- Holds a plastic stem guide on the end of a vacuum switch and passes its torque to the steel end cup.
- Datum: the cup's flat outer face. The cup is 56 mm across with a 3 mm corner radius and a 1 mm wall.
- The guide's flange stands on the datum, 34 mm across and 3.4 mm high. An octagonal boss, 28.6 mm across flats and 1.6 mm high, follows it.
- The guide must neither lift nor turn. It passes on up to 10 N m, and an outward push if the stem is pulled too far.
- Only the outside of the cup can be reached, and the sealed switch must not be heated as a whole.
- Clean indoor air; 20,000 a year.

With access from one side only, a cap that can be spot welded from outside suits the job. It is drawn from 0.8 mm stainless 304 in two steps.

The raised centre, 40 mm across, leaves exactly the 3.4 mm that the guide's flange needs, so the flange is shut in. The octagonal hole, 28.5 mm across flats, is pierced after drawing to keep its edges true. The 28.6 mm boss presses into it and cannot turn.

The outer step lies flat on the cup. Its skirt reaches 5.2 mm down the cup's side with 0.3 mm of play on the diameter, which centres the cap. Six weld spots, 3 mm across, sit on a 48 mm circle. At 10 N m each carries 10,000 / 24 / 6 = 69 N. Their 0.15 mm dents are coined by the die.

The part in CadQuery (millimetres):

```python
"""Retainer. z = 0 is the outer face of its raised centre; z runs toward the cup, whose flat outer face lies at z = 4.2."""

import math

import cadquery as cq

CUP_D = 56
CUP_R = 3
DRAWN_PLAY = 0.3  # on the diameter, where one drawn piece slips over another
RETAINER_T = 0.8
RETAINER_D, RETAINER_L = CUP_D + DRAWN_PLAY + 2 * RETAINER_T, 6
STEP_D, STEP_H, STEP_R = 40, 3.4, 1.2
WELDS, WELD_CIRCLE, WELD_START, WELD_D, WELD_DENT = 6, 48, 10, 3, 0.15
OCTAGON_AF = 28.5

# Radii on the far side of the sheet
STEP_OUTER_R = STEP_R + RETAINER_T
CUP_INNER_R = CUP_R - RETAINER_T

retainer = (
    cq.Workplane("XZ")
    .lineTo(STEP_D / 2 - STEP_OUTER_R, 0)
    .tangentArcPoint((STEP_OUTER_R, STEP_OUTER_R))
    .lineTo(STEP_D / 2, STEP_H - STEP_R)
    .tangentArcPoint((STEP_R, STEP_R))
    .lineTo(RETAINER_D / 2 - CUP_R, STEP_H)
    .tangentArcPoint((CUP_R, CUP_R))
    .lineTo(RETAINER_D / 2, STEP_H + RETAINER_L)
    .lineTo(RETAINER_D / 2 - RETAINER_T, STEP_H + RETAINER_L)
    .lineTo(RETAINER_D / 2 - RETAINER_T, STEP_H + CUP_R)
    .tangentArcPoint((-CUP_INNER_R, -CUP_INNER_R))
    .lineTo(STEP_D / 2 + STEP_R, STEP_H + RETAINER_T)
    .tangentArcPoint((-STEP_OUTER_R, -STEP_OUTER_R))
    .lineTo(STEP_D / 2 - RETAINER_T, STEP_OUTER_R)
    .tangentArcPoint((-STEP_R, -STEP_R))
    .lineTo(0, RETAINER_T)
    .close()
    .revolve(360, (0, 0, 0), (0, 1, 0))
)

# A square with its corners cut off to eight equal sides
octagon = (
    cq.Workplane("XY")
    .rect(OCTAGON_AF, OCTAGON_AF)
    .extrude(RETAINER_T)
    .edges("|Z")
    .chamfer(OCTAGON_AF / (2 + math.sqrt(2)))
)

# The dents that the welding electrodes leave in the retainer are coined by its die
weld_spots = (
    cq.Workplane("XY")
    .workplane(offset=STEP_H)
    .polarArray(WELD_CIRCLE / 2, WELD_START, 360, WELDS)
    .circle(WELD_D / 2)
    .extrude(WELD_DENT)
)

result = retainer.cut(octagon).cut(weld_spots)
```
